- Holds a thin plastic reflector dish on the end of a boom, on a satellite display.
- Datum: centre of the dish's back; y toward the boom's hinge, z toward the dish's hollow side.
- Dish: 470 mm across, 1.85 mm thick, about 0.34 kg. Its back is a sphere of 2,307 mm radius. It is glued on, with a 0.2 mm glue line.
- Boom: an 11.11 mm round rod, glued in. It ends at x 170, y 107.6, z −2.9. From there it runs back toward +y, rising 4° toward +z.
- The dish is set by hand anywhere between level and upright. Its rim may sag about 1 mm.
- From the front, nothing may show beyond the rim.
- Indoors, painted. Four yearly.

The boom ends 170 mm beside the dish's centre, so the dish's weight twists it: 0.34 kg × 9.81 × 0.17 m = 0.57 N m. The thin dish cannot carry that to its middle, so the backing needs a spine.

I make the spine 30 mm wide, from the boom's socket to the centre. Eight ribs, 8 mm wide, reach out to about 186 mm, and one lies along the spine. A ring of 100 mm radius ties them together. The ribs are 11 mm deep at the centre and thin to about 5 mm at their tips, where they carry little.

Every glued face follows the dish's sphere, 0.2 mm below it for the glue. That curve, with the 4° socket, suits powder-printed PA12.

The socket is 40 mm deep with an 11.3 mm bore and 2.9 mm of wall. Its outer corner lies about 232 mm from the centre, just inside the rim. The 1 mm sag is an estimate, still to be measured.

CAD program (FreeCAD, mm):

```python
"""Left backing."""

import math
import FreeCAD as App
import Part
from FreeCAD import Vector

BOOM_D = 11.112
BOOM_DROOP = 4
BOOM_END, BOOM_SEAT = 240, 40
DISH_D, DISH_DEEP, DISH_REACH = 470, 12, 347
DISH_T = 1.85
GLUE_LINE = 0.2
DISH_RIM_H = 4
DISH_SPHERE = ((DISH_D / 2) ** 2 + DISH_DEEP ** 2) / (2 * DISH_DEEP)
BACKING_RIBS, BACKING_RIB_W, BACKING_RING_R, BACKING_INSET = 8, 8, 100, 53
BACKING_DEEP, BACKING_SPINE_W = (11, 5), 30  # the ribs at the centre and at their tips; the spine runs to the boom
UP = Vector(0, 0, 1)


def polar(r, degrees):
    return r * math.cos(math.radians(degrees)), r * math.sin(math.radians(degrees))


def slot(x0, x1, width, z, height):
    """A bar along x with round ends centred at x0 and x1, standing on z."""
    r = width / 2
    outline = [
        Part.LineSegment(Vector(x0, -r, z), Vector(x1, -r, z)),
        Part.Arc(Vector(x1, -r, z), Vector(x1 + r, 0, z), Vector(x1, r, z)),
        Part.LineSegment(Vector(x1, r, z), Vector(x0, r, z)),
        Part.Arc(Vector(x0, r, z), Vector(x0 - r, 0, z), Vector(x0, -r, z)),
    ]
    return Part.Face(Part.Wire([g.toShape() for g in outline])).extrude(UP * height)


def dish_arc(lift, r0, r1):
    """Three points of the dish's section from the radius r0 to r1, lift above its back."""
    return [(r, DISH_SPHERE - math.sqrt((DISH_SPHERE - lift) ** 2 - r * r)) for r in (r0, (r0 + r1) / 2, r1)]


def dish_height(d):
    """Both sizes of dish are cut from one sphere."""
    return dish_arc(0, 0, d / 2)[-1][1] + DISH_RIM_H


def boom_end(beside):
    """The boom's end under the dish, and the way back along it."""
    run, drop = polar(BOOM_END, BOOM_DROOP)
    return Vector(-beside, DISH_REACH - run, DISH_DEEP + DISH_T - drop), Vector(0, *polar(1, BOOM_DROOP))


def backing(beside, d):
    """A spine from the boom's socket to the dish's centre, with ribs and a ring that follow the dish's back; the rim sags 1."""
    seat, way = boom_end(beside)
    reach, top = d / 2 - BACKING_INSET, dish_height(d)
    middle = seat + way * (BOOM_SEAT / 2 - 8)
    socket_r, edge = BOOM_D / 2 + 3, reach + BACKING_RIB_W
    deep, tip = BACKING_DEEP
    underside = [Vector(r, 0, z - deep + (deep - tip) * (r / edge) ** 2) for r, z in dish_arc(0, 0, edge)]

    # ring and ribs, each bar making two opposite ribs
    base = Vector(0, 0, -2 * deep)
    ring = Part.makeCylinder(BACKING_RING_R + BACKING_RIB_W / 2, 4 * deep, base)
    ring = ring.cut(Part.makeCylinder(BACKING_RING_R - BACKING_RIB_W / 2, 4 * deep, base))
    bars = []
    for i in range(BACKING_RIBS // 2):
        bar = slot(-reach, reach, BACKING_RIB_W, -2 * deep, 4 * deep)
        bar.rotate(Vector(0, 0, 0), UP, i * 360 / BACKING_RIBS)
        bars.append(bar)
    frame = ring.multiFuse(bars).removeSplitter()

    # their underside follows the dish
    section = Part.Wire([
        Part.Arc(*underside).toShape(),
        Part.makeLine(underside[-1], Vector(edge, 0, top)),
        Part.makeLine(Vector(edge, 0, top), Vector(0, 0, top)),
        Part.makeLine(Vector(0, 0, top), underside[0]),
    ])
    frame = frame.common(Part.Face(section).revolve(Vector(0, 0, 0), UP, 360))

    # the spine, then the whole frame turned towards the boom
    spine = slot(0, math.hypot(middle.x, middle.y), BACKING_SPINE_W, -deep - 1, deep + top)
    frame = frame.fuse(spine).removeSplitter()
    frame.rotate(Vector(0, 0, 0), UP, math.degrees(math.atan2(middle.y, middle.x)))

    # the boom's socket
    socket = Part.makeCylinder(socket_r, BOOM_SEAT + 3, seat - way * 3, way)
    length = BOOM_SEAT - 6
    block = Part.makeBox(12, length, 18, Vector(middle.x - 6, middle.y + 4 - length / 2, middle.z))
    frame = frame.multiFuse([socket, block]).removeSplitter()

    # room for the dish and its glue; the sphere's poles lie sideways, clear of the frame
    dish = Part.makeSphere(DISH_SPHERE + GLUE_LINE, Vector(0, 0, DISH_SPHERE), Vector(1, 0, 0))
    frame = frame.cut(dish)
    frame = frame.cut(Part.makeCylinder((BOOM_D + 0.2) / 2, BOOM_SEAT, seat, way))
    return frame.removeSplitter()


result = backing(-170, DISH_D)
Part.show(result)
```
